- Holds a front wheel's axle on a rover's plastic hull and sets the drive belt's tension by moving the axle 2 mm forward or back.
- Datum: axle axis in mid-position, at the hull's mounting plane; z outboard.
- Hull: port 54 mm across, centred 5 mm below the axle; four M4 threads on a 34 mm radius round the port's centre, at 45 degrees to the horizontal.
- Two bearings 15 x 32 x 9, centred at z = -5.5 and 29.5, with 26 mm sleeves between their inner and outer rings; a 20 x 35 x 7 shaft seal from z = 37.2.
- A pulley turns round it. Free radius: 54.8 mm from z = -2.5 to 8, 48 mm to z = 25, 23 mm to z = 46, where the heads of the pulley's screws begin. Tools reach in through 14 mm holes in the pulley, on a 34 mm radius.
- Loads: wheel 112 N at z = 102, with 67 N sideways at the floor, 127 mm below; belt 240 N rearward at z = 31.5.
- Dusty indoor floors. 600 a year.

The port already lies 5 mm off the axle, so turning the carrier in it can tension the belt. A turn of 24 degrees each way moves the axle 5 x sin 24° = 2 mm. The spigot is 53.8 mm across and eccentric to the bore. Four curved slots, 4.5 mm wide, let the flange turn under its screws, and two 4.5 mm holes take a rod to turn it. The belt's moment is only 240 N x 5 mm = 1.2 N m, which the clamped flange holds by friction.

It is turned from 6061. Both bearing seats and the seal seat are bored in one chucking, so they share an axis. A 2 mm lip at the inner end and a circlip groove outside hold the bearings.

The 42 mm nose leaves 3.5 mm of wall round the seal and 2 mm of air inside the pulley's ribs. The 100 mm flange takes in the offset slots, whose outer edges reach 41 mm from the bore's axis.

CAD program (build123d, mm):

```python
"""Idler carrier. z = 0 is the spigot's inner end, 12 mm inboard of the hull's mounting plane; y points down."""

from build123d import *

CLEAR = {3: 3.4, 4: 4.5, 5: 5.5, 6: 6.6}  # clearance holes, ISO 273 medium
LEAD = 0.5  # lead-in chamfer
BEARING_D = 32
BEARING_W = 9
BEARING_SPAN = 35
BORE_CLIP_D, BORE_CLIP_W = 33.7, 1.3  # groove for DIN 472 32 x 1.2
SEAL_D = 35
SEAL_DEPTH = 7.3
CARRIER_L = 56.5
LIP_L = 2
LIP_D = 28
NOSE_D = 42
SPIGOT_D = 53.8
SPIGOT_L = 12
FLANGE_D = 100
FLANGE_T = 5.5
FLANGE_BOLT_R = 34
FLANGE_FILLET = 2
ECCENTRIC, SWING, PIN_HOLE = 5, 24, 4.5  # a front axle stands off its spigot; turning the carrier in its slots moves it 2 each way and sets the belt to 120 N a span
BEARING_STACK = BEARING_SPAN + BEARING_W
UP = (Align.CENTER, Align.CENTER, Align.MIN)


def outline(corners):
    """A closed outline through (x, y) or (x, y, corner radius), facing +z."""
    points = [c[:2] for c in corners]
    if sum(a[0] * b[1] - a[1] * b[0] for a, b in zip(points, points[1:] + points[:1])) < 0:
        points.reverse()
    with BuildSketch() as sketch:
        Polygon(*points, align=None)
        for x, y, radius in (c for c in corners if len(c) == 3):
            fillet(sketch.vertices().sort_by_distance((x, y, 0))[0], radius)
    return sketch.sketch


def half_section(corners):
    """The section of a round piece through (r, z), ready to revolve about z."""
    return Plane.XZ * outline(corners)


FLANGE_BACK = SPIGOT_L + FLANGE_T
FLANGE_FACE = [(FLANGE_D / 2 - LEAD, SPIGOT_L), (FLANGE_D / 2, SPIGOT_L + LEAD)]
NOSE_SIDE = [(NOSE_D / 2 - LEAD, CARRIER_L), (NOSE_D / 2, CARRIER_L - LEAD), (NOSE_D / 2, FLANGE_BACK, FLANGE_FILLET), (FLANGE_D / 2 - LEAD, FLANGE_BACK), (FLANGE_D / 2, FLANGE_BACK - LEAD)]
CARRIER_BORE = [(SEAL_D / 2 + 0.4, CARRIER_L), (SEAL_D / 2, CARRIER_L - 1), (SEAL_D / 2, CARRIER_L - SEAL_DEPTH), (BEARING_D / 2 + LEAD, CARRIER_L - SEAL_DEPTH),
                (BEARING_D / 2, CARRIER_L - SEAL_DEPTH - LEAD), (BEARING_D / 2, LIP_L), (LIP_D / 2, LIP_L), (LIP_D / 2, 0)]


def carrier(offset):
    """Its spigot lies offset from the bore, along y."""
    with BuildPart() as body:
        revolve(half_section([(0, SPIGOT_L)] + FLANGE_FACE + NOSE_SIDE[::-1] + [(0, CARRIER_L)]), Axis.Z)
        with Locations((0, offset)):
            Cylinder(SPIGOT_D / 2, SPIGOT_L, align=UP)
        chamfer(body.edges().group_by(Axis.Z)[0], 2 * LEAD)
        revolve(half_section([(0, CARRIER_L)] + CARRIER_BORE + [(0, 0)]), Axis.Z, mode=Mode.SUBTRACT)
        with Locations((0, 0, LIP_L + BEARING_STACK)):
            Cylinder(BORE_CLIP_D / 2, BORE_CLIP_W, align=UP, mode=Mode.SUBTRACT)
    return body.part


PIN_HOLES = [(s * FLANGE_BOLT_R, ECCENTRIC) for s in (-1, 1)]  # a rod through the pulley turns the carrier by these

with BuildPart() as idler:
    add(carrier(ECCENTRIC))
    with BuildSketch(Plane.XY.offset(SPIGOT_L)):
        for k in range(4):
            SlotArc(CenterArc((0, ECCENTRIC), FLANGE_BOLT_R, 45 + 90 * k - SWING, 2 * SWING, mode=Mode.PRIVATE), CLEAR[4])
    extrude(amount=FLANGE_T, mode=Mode.SUBTRACT)
    with Locations(PIN_HOLES):
        Hole(PIN_HOLE / 2)

result = idler.part
```
